In a robot's wrist, a short shaft takes power from a bevel gear to a spur gear. Measure z along the shaft from the bevel's apex.

The bevel is a mitre gear with 20 teeth of module 2, 9 mm wide. Its bore starts at z = 12.7, and its hub ends at z = 30. A 15 × 35 × 11 ball bearing follows, from 30 to 41. A second one, 15 × 32 × 9, sits from 71 to 80. The spur gear's hub fills 80 to 100. Both gears are bored 0.025 mm under 15 mm, go on warm, and have keyways for 5 mm keys. A cover leaves 13 mm beyond z = 100.

Torque is 11 N m, 22 at peak, both ways, at about 2,150 rpm in grease. The bevel overhangs its bearing. Each wrist has two such shafts, so 400 a year.

The bevel sets the strength. At 22 N m its teeth push with 22 / 0.0168 m = 1,310 N, ahead of the first bearing. Where the keyseat ends, counting only the 12 mm of steel left beside it, that bends the shaft with about 94 MPa and twists it with 65. Tempered 42CrMo4 takes this in both directions for long service.

Between the bearings the diameter grows to 19 mm. The two shoulders, at z = 41 and 71, locate everything: bearing and bevel stack against one, bearing and spur gear against the other. A circlip at z = 100 holds the spur gear, and the shaft runs on 3 mm to back up its groove.

Both keyseats are 3 mm deep and on the same side, so the gears' teeth have a fixed relation.

The shaft is turned, keyseated, then ground to 15 k5 where bearings and gears sit. The corner at each shoulder has a radius of 0.25 mm, give or take 0.05. No wheel can grind a sharp one, which would also raise the stress. Over 0.3 mm, the 15 × 32 × 9 bearing might not seat, as its chamfer can be that small.

The model, in FreeCAD:

```python
"""Cross shaft."""

import FreeCAD as App
import Part
from FreeCAD import Vector

CIRCLIPS = {"shaft": (14.3, 1.1, 1, 19), "bore": (33.7, 1.3, 1.2, 27.5)}  # DIN 471 15 and DIN 472 32: groove, its width, thickness, free edge

BEARINGS = {"6002": (15, 32, 9), "6202": (15, 35, 11), "6006": (30, 55, 13), "6009": (45, 75, 16), "6910": (50, 72, 12), "6805": (25, 37, 7), "6806": (30, 42, 7)}
KEYS = {15: (5, 12), 20: (5, 12), 30: (8, 16), 45: (8, 16)}  # width and length by shaft
KEY_SUNK = 3
CROSS_D = 15
CROSS_ENDS = (14, 100)
CROSS_BEARINGS = (30, 71)
INNER_W = BEARINGS["6202"][2]


def rod(d, start, end):
    return Part.makeCylinder(d / 2, end - start, Vector(0, 0, start))


def rims(shape, d, heights):
    """The circular edges of diameter d at the given heights."""
    return [
        e for e in shape.Edges
        if isinstance(e.Curve, Part.Circle)
        and abs(e.Curve.Radius - d / 2) < 1e-4
        and any(abs(e.Curve.Center.z - z) < 1e-4 for z in heights)
    ]


def keyseats(d, middles):
    width, length = KEYS[d]
    height = KEY_SUNK + 1
    seats = []
    for z in middles:
        seat = Part.makeBox(height, width, length, Vector(d / 2 - KEY_SUNK, -width / 2, z - length / 2))
        upright = [e for e in seat.Edges if e.BoundBox.XLength > height / 2]
        seats.append(seat.makeFillet(width / 2 - 0.1, upright))
    return seats


def tube(d, bore, start, end):
    return rod(d, start, end).cut(rod(bore, start, end))


CROSS_COLLAR = (CROSS_BEARINGS[0] + INNER_W, CROSS_BEARINGS[1])
COLLAR_D = 19
CROSS_TOP = CROSS_ENDS[1] + 3
CROSS_LEAD = 0.5  # chamfer of every outer corner
CROSS_ROOT = 0.25  # radius in the corner of each shoulder; the smaller bearing's chamfer clears 0.3 at most
CROSS_KEYS = (CROSS_ENDS[0] + 9, CROSS_ENDS[1] - 9)
CROSS_GROOVE = (CIRCLIPS["shaft"][0], CROSS_ENDS[1], CIRCLIPS["shaft"][1])

shaft = rod(CROSS_D, CROSS_ENDS[0], CROSS_TOP).fuse(rod(COLLAR_D, *CROSS_COLLAR)).removeSplitter()
shaft = shaft.makeChamfer(CROSS_LEAD, rims(shaft, CROSS_D, (CROSS_ENDS[0], CROSS_TOP)) + rims(shaft, COLLAR_D, CROSS_COLLAR))
shaft = shaft.makeFillet(CROSS_ROOT, rims(shaft, CROSS_D, CROSS_COLLAR))

for seat in keyseats(CROSS_D, CROSS_KEYS):
    shaft = shaft.cut(seat)

groove_d, groove_z, groove_width = CROSS_GROOVE
result = shaft.cut(tube(2 * groove_d, groove_d, groove_z, groove_z + groove_width))
Part.show(result)
```
